- Short upright at the root of a folding camera wing. It spaces the wing's upper and lower members and passes the stay's thrust into the hinge.
- Datum: top face of the lower hinge plate. The post stands on it, centred 125 mm from the hinge pin. The plate is about 47 mm wide there and tapers to 38 mm at its end, 145 mm from the pin.
- Above: the underside of a 25 mm square chord, at 149 mm.
- Outboard face: a 25 mm square stay meets it, centred 18.5 mm up and rising at 5.5 degrees.
- Load: the stay pushes with about 630 N in a 3 g bump.
- All its neighbours are aluminium. Rain and frost.
- 20 a year.

Chord and stay are both 25 mm square, so a 25 × 25 mm tube gives each of them a full face to weld to. Its outer face then stands at 137.5 mm, which leaves 7.5 mm of hinge plate for the weld.

The stay pushes low down, and that keeps the bending small: 630 N × 18.5 mm = 12 N m at the foot, or about 7 MPa with a 3 mm wall. The wall is there for sound welding more than for strength. The alloy is 6061-T6, like its neighbours.

The length is the clear height of 149 mm, sawn square at both ends.

Welding closes the tube top and bottom. A 4 mm hole, 15 mm above the foot, lets the hot air out during welding and later keeps water from filling the tube. It is in the face towards the hinge, because the stay covers the opposite one.

The part in CadQuery (millimetres):

```python
"""Root post.

z counts from the ground, so the foot, on the lower hinge plate, is at z = 1529.5; x points to the hinge pin from the post's axis."""

import cadquery as cq

VENT, VENT_AT = 4, 15  # in each tube that welding closes; at its low end, so that it drains too

CHORD, _, _, _ = BOOM_TUBE = 25, 25, 3, 3.5
BOOM_LOW = 1520
BOOM_HIGH = 1682
FOLD_T = 6
DISC_T = 3
BARREL_FOOT, BARREL_TOP = BOOM_LOW + CHORD / 2, BOOM_HIGH + CHORD / 2 + FOLD_T
WING_LOW, WING_HIGH = BARREL_FOOT - DISC_T, BARREL_TOP + DISC_T  # inner faces of the wing's two plates
WING_UNDER = WING_HIGH - CHORD


def box_tube(section, start, end):
    """A length of rectangular tube along z."""
    w, h, wall, radius = section
    plane = cq.Workplane("XY", origin=(0, 0, start))
    outside = plane.rect(w, h).extrude(end - start).edges("|Z").fillet(radius)
    bore = plane.rect(w - 2 * wall, h - 2 * wall).extrude(end - start).edges("|Z").fillet(radius - wall)
    return outside.cut(bore)


vent = cq.Workplane("YZ", origin=(0, 0, WING_LOW + VENT_AT)).circle(VENT / 2).extrude(CHORD)
post = box_tube(BOOM_TUBE, WING_LOW, WING_UNDER).cut(vent)

result = post
```
